Two cameras on a robot's rear pan and tilt heads need weatherproof bodies, 50 a year. Each holds a zoom camera 44 mm square and 100 mm long, fixed to a back plate with a 53.5 mm square spigot, and a window of the same size 45 mm ahead of the body's datum. A clamp with a 62 mm square opening surrounds the body for 39 mm either side of that datum. A connector for zoom and focus, with a 26.2 mm flange, an 18 mm hole and M3 screws on a 20.6 mm square, has to sit on top behind the clamp, and rain and high sun must be kept off the window.

I use 60 mm square aluminium tube with a 3 mm wall. It slides into the clamp with 2 mm to spare, and its 54 mm inside takes the back's spigot and the window. It only has to be sawn, drilled, tapped and countersunk.

The body reaches 92 mm behind the datum. That gives the top connector a place of its own: centred at 56 mm, its flange starts about 4 mm behind the clamp. The 3 mm wall gives its M3 screws six threads, so there are no nuts inside.

The front is sawn at 15°, so the top edge reaches 83 mm and the bottom 67 mm. The tube thus forms its own hood, ahead of the window, and no separate sunshade has to be made or lost.

A hood 25 mm longer, with the camera straight on the back's 9 mm spigot, would cut into the picture. The camera's front would lie only 17 mm ahead of the datum, and the tube's sides, 27 mm from the axis, would run on for another 83 mm. That would leave a view 36° wide, where such zoom cameras see about 50° at their wide end. So the hood is kept short, and the camera stands on two 25 mm M3 standoffs, which bring its front to 42 mm, 3 mm behind the window. The view is then at least 65° wide.

The hood also has a drain. The head can tilt the camera to 53° above level, and rain would then stand about 24 mm up the window. A 6 mm hole through the bottom, 54 mm ahead of the datum, lets it out.

The hole doesn't stop rain from falling in. The hood's roof ends 32 mm ahead of the window, which is 54 mm high, so rain strikes the window once the camera looks up more than about 30°; with a hood 25 mm longer that would start at 47°. In rain the head must therefore be kept below 30°.

Two countersunk M3 holes, top and bottom, 5 mm from the rear edge, hold the back. The screws' heads lie flush.

The model, in build123d:

```python
"""Rear camera body."""

import math
from build123d import *

Y = Vector(0, 1, 0)
Z = Vector(0, 0, 1)
LEAD_IN = 0.5
CLEAR = {3: 3.4, 4: 4.5, 5: 5.5, 6: 6.6, 8: 9, 10: 11, 12: 13.5}
SUNK_HEAD = 2.24  # ISO 10642: head over thread size
SHELLS = {12: (26.2, 20.6, 19, 17.5, 26.2, 18), 14: (28.6, 23, 22.2, 20.6, 29.4, 21), 16: (31, 24.6, 25.4, 23.8, 32.5, 24)}
SHELL_OF = {"": 12, "firing": 14, "harness": 16, "power": 16}  # shell size by kind of connector; this body's is the unnamed kind, shell 12
CAMERA_TUBE = (60, 3, 4)
CAMERA_HOOD = 15
REAR_CAMERA_SPAN, LENS_SOCKET_Z = (-92, 75), -56  # the camera stands on two 25 mm standoffs, so that the hood stays out of its view
DRAIN_D, DRAIN_Z = 6, 54  # just ahead of the window


def corners(length, width, centre=(0, 0)):
    return [(centre[0] + i * length / 2, centre[1] + j * width / 2) for i in (-1, 1) for j in (-1, 1)]


def pad(length, width, radius=0, z=0, centre=(0, 0), wall=0):
    """Sketch of a rectangle with round corners; with a wall, of a box section."""
    with BuildSketch(Plane.XY.offset(z)) as sketch:
        with Locations(centre):
            for inset, mode in ((0, Mode.ADD), (wall, Mode.SUBTRACT))[: 2 if wall else 1]:
                if radius > inset:
                    RectangleRounded(length - 2 * inset, width - 2 * inset, radius - inset, mode=mode)
                else:
                    Rectangle(length - 2 * inset, width - 2 * inset, mode=mode)
    return sketch.sketch


def bosses(points, d, length, way=Z, mode=Mode.ADD):
    with Locations(*[Plane(p, z_dir=way).location for p in points]):
        Cylinder(d / 2, length, align=(Align.CENTER, Align.CENTER, Align.MIN), mode=mode)


def holes(points, d, depth=None, way=-Z):
    """Holes from their mouths along way; without a depth, right through."""
    if depth is None:
        points, depth = [Vector(p) - way * 1000 for p in points], 2000
    bosses(points, d, depth, way, Mode.SUBTRACT)


def mouths(points, d, way=-Z, size=LEAD_IN):
    """A 45 degree lead-in at the mouths of holes."""
    with Locations(*[Plane(p, z_dir=way).location for p in points]):
        Cone(d / 2 + size, d / 2 - 0.2, size + 0.2, align=(Align.CENTER, Align.CENTER, Align.MIN), mode=Mode.SUBTRACT)


def countersunk(points, size, depth=None, way=-Z, under=0):
    holes(points, CLEAR[size], depth, way)
    mouths(points, CLEAR[size], way, (SUNK_HEAD * size - CLEAR[size]) / 2 + under)


def socket_screws(shell):
    return corners(SHELLS[shell][1], SHELLS[shell][1])


def socket_seats(points, depth=None, way=-Z, kind=""):
    """A panel hole and four M3 threads for each socket."""
    shell = SHELL_OF[kind]
    holes(points, SHELLS[shell][5], depth, way)
    holes([Plane(p, z_dir=way).from_local_coords(q) for p in points for q in socket_screws(shell)], 3, depth, way)


def camera_tube(back, front):
    side, wall, radius = CAMERA_TUBE
    extrude(pad(side, side, radius, back, wall=wall), front - back + side)
    split(bisect_by=Plane((0, 0, front), z_dir=(0, -math.sin(math.radians(CAMERA_HOOD)), math.cos(math.radians(CAMERA_HOOD)))), keep=Keep.BOTTOM)
    for s in (-1, 1):
        countersunk([(0, s * side / 2, back + 5)], 3, wall, -s * Y)


side, wall, _ = CAMERA_TUBE
with BuildPart() as tube:
    camera_tube(*REAR_CAMERA_SPAN)
    socket_seats([(0, side / 2, LENS_SOCKET_Z)], wall, -Y)
    holes([(0, -side / 2, DRAIN_Z)], DRAIN_D, wall, Y)

result = tube.part
```
